Along each side of a sliding carriage, dust must be kept from creeping under it. A soft lip is needed that rests on the flat top of the body below while the carriage moves.
- Datum: the middle of the carriage's length and the body's top.
- The lip sits in a gap 2 mm wide, between the carriage's side and a stiff strip 368 long that is screwed over it. The strip's lower edge is at height 2, its upper edge at 21.5. A ledge of the carriage closes the gap above, with its underside at height 22.
- Four M4 screws pass through at height 12, at 42 and 125 mm either side of the middle.
- At each end another wiper begins 210.2 mm from the middle; no open corner may remain.
- The height must be adjustable at assembly, to take up the scatter between carriage and body.
- Up to 5 m/s, dry, paper dust.
- 400 needed each year.

Felt wipes dry, gives way to small steps and does not scratch the body. A sheet 2 mm thick fills the gap, and a steel-rule die cuts outline and holes in one stroke.

The piece is 422 long, so it runs past the stiff strip and presses 0.8 mm into the wiper at each end. At 420 it would end 0.2 mm short of both. Its corners are square, because rounding them to 1 mm would cut the press into the wipers to about 0.5 mm at the body's top, where the dust creeps in. It is 21 high: from 0.8 mm below the strip's upper edge down to 0.3 mm below the body's top. That 0.3 mm is the press on the body.

The holes are 6.5 mm for M4 screws. This leaves 1.25 mm of movement up or down at the screws, so the felt can be pushed onto the body before they are tightened. Level with the strip's upper edge, it would rise only 0.5 mm before it met the carriage's ledge. Its upper edge therefore lies at height 20.7, 1.3 mm below the ledge, and it has the full movement both ways. The stiff strip then holds it by clamping.

The part in FreeCAD (millimetres):

```python
"""Side felt, lying flat: x runs along the carriage and y is height, with y = 0 at the screws, 12 above the body's top."""

import FreeCAD as App
import Part
from FreeCAD import Vector

BODY_H = 138
TABLE_L = 370
PASSING = 2  # room between the carriage and the body, for the scatter of both extrusions
DECK_Z = BODY_H + PASSING
STEP_L = 25
STEP_END = TABLE_L / 2 + STEP_L
WIPER_TOP = 160
WIPER_SCREW_Z = 150
WIPER_SCREW_Y = (-125, -42, 42, 125)
FELT_T, FELT_PRESS, FELT_HOLE = 2, 0.3, 6.5  # the felt behind the stiff strip is pushed down on the body before the screws are tightened
FELT_REACH, FELT_DROP = 1, 0.8  # past the carriage's step, into the wiper at each end; and below the stiff strip's upper edge, as room to rise
RIM_Z = DECK_Z  # underside of the stiff strip; only the felt touches the body

WIPER_H = WIPER_TOP - RIM_Z - 0.5
FELT_Z = BODY_H - FELT_PRESS

# square corners close against the end wipers
felt = Part.makeBox(
    2 * (STEP_END + FELT_REACH),
    RIM_Z + WIPER_H - FELT_DROP - FELT_Z,
    FELT_T,
    Vector(-STEP_END - FELT_REACH, FELT_Z - WIPER_SCREW_Z, 0),
)
FELT_HOLES = [Part.makeCylinder(FELT_HOLE / 2, FELT_T + 2, Vector(y, 0, -1)) for y in WIPER_SCREW_Y]
felt = felt.cut(FELT_HOLES)

result = felt
Part.show(result)
```
